- Last gear of a side brush drive in a floor robot; it also carries the brush, which the owner pulls off by hand.
- Datum: lower end of the upright bearing.
- Bearing: in acetal, bore 8.2 mm at the top and 8.0 mm at the bottom, thrust face at +7.6 mm.
- Driven by a 12-tooth pinion, module 0.5, 20°, profile shift +0.3, centre distance 12 mm, from +7.6 to +12.6. Reduction here: 3 to 1.
- Another gear turns above, from +12.6.
- Brush hub below: a 5.1 mm square hole from −1 to −6, then a round room 8.8 mm across down to −9.5.
- 150 rpm, up to 0.06 N m, in dust and hair.
- Two per robot, 120,000 a year.

Gear, journal and brush mount turn together, so they are one PA6 moulding, which also runs well in the acetal bearing.

Three to one on 12 teeth gives 36. A profile shift of −0.3 balances the pinion's +0.3 and keeps the 12 mm centres. The gear is 4.4 mm wide and ends 0.6 mm below the gear above. At 0.06 N m its teeth carry 0.06 / 0.009 = 6.7 N.

The journal is 8 mm across at the top and tapers with its bearing, cored to an even wall of about 1.8 mm. Below it a 5 mm square post drives the hub. A 2.7 mm slot splits the post into two legs with 0.4 mm barbs. To pass the 5.1 mm hole each leg bends 0.35 mm over about 5.7 mm, a strain near 2 %, which PA6 stands many times. The barbs' upper faces slope, so a firm pull frees the brush. Two slides in the mould form them.

The part in CadQuery (millimetres):

```python
"""Brush gear. The last gear of a side brush, with its journal and the slotted post. Its origin lies on the floor, 17.5 below the brief's datum."""

import math
import cadquery as cq

DRAFT = 0.8
MODULE, SHIFT, BACKLASH = 0.5, 0.3, 0.04
BRUSH_TEETH = 36
OUTPUT_W = 4.4
OUTPUT_AT = 0.8
BRUSH_CASE_Z = 30.3
POST = 5
JOURNAL = 8
BEARING_Z = 17.5
BARB_Z = 11.4


def polar(r, angle):
    return r * math.cos(math.radians(angle)), r * math.sin(math.radians(angle))


def level(z):
    return cq.Workplane("XY", origin=(0, 0, z))


def gear(teeth, shift, z, width):
    """Involute teeth with a pressure angle of 20 degrees; one tooth lies on +x."""
    pressure, pitch = math.radians(20), MODULE * teeth / 2
    base, tip, root = pitch * math.cos(pressure), pitch + MODULE * (1 + shift), pitch - MODULE * (1.25 - shift)
    involute = lambda angle: math.tan(angle) - angle
    half = lambda r: math.degrees((math.pi / 2 + 2 * shift * math.tan(pressure) - BACKLASH / MODULE) / teeth + involute(pressure) - involute(math.acos(min(base / r, 1))))
    foot = base if base > root + 0.1 else root
    middle = (foot + tip) / 2
    profile = level(z).moveTo(*polar(root, -half(foot)))
    for k in range(teeth):
        at = 360 * k / teeth
        if foot > root:
            profile = profile.lineTo(*polar(foot, at - half(foot)))
        profile = (
            profile.threePointArc(polar(middle, at - half(middle)), polar(tip, at - half(tip)))
            .lineTo(*polar(tip, at + half(tip)))
            .threePointArc(polar(middle, at + half(middle)), polar(foot, at + half(foot)))
        )
        if foot > root:
            profile = profile.lineTo(*polar(root, at + half(foot)))
        profile = profile.lineTo(*polar(root, at + 360 / teeth - half(foot)))
    return profile.close().extrude(width)


top = BRUSH_CASE_Z - OUTPUT_AT
seat, half = top - OUTPUT_W, POST / 2

wheel = gear(BRUSH_TEETH, -SHIFT, seat, OUTPUT_W)
journal = level(seat).circle(JOURNAL / 2).extrude(BEARING_Z - 0.5 - seat, taper=0.6)

# The post: barbed in front view, drafted towards its end and slotted from below
post = (
    cq.Workplane("XZ")
    .polyline([
        (-half, BEARING_Z), (half, BEARING_Z), (half - 0.06, BARB_Z), (half + 0.4, BARB_Z - 0.45), (half + 0.4, BARB_Z - 0.9),
        (half - 0.4, BARB_Z - 2.6), (0.4 - half, BARB_Z - 2.6), (-half - 0.4, BARB_Z - 0.9), (-half - 0.4, BARB_Z - 0.45), (0.06 - half, BARB_Z),
    ])
    .close()
    .extrude(3, both=True)
    .intersect(level(BEARING_Z).rect(8, POST).extrude(BARB_Z - 3 - BEARING_Z, taper=0.6))
    .cut(level(BARB_Z - 3).rect(2.7, 8).extrude(BEARING_Z - 0.8 - (BARB_Z - 3), taper=1))
)

result = (
    wheel.union(journal)
    .union(post)
    .cut(level(top).circle(13.4 / 2).extrude(-2.4))
    .cut(level(top).circle((JOURNAL - 3.4) / 2).extrude(BEARING_Z + 1.5 - top, taper=DRAFT))
)
```
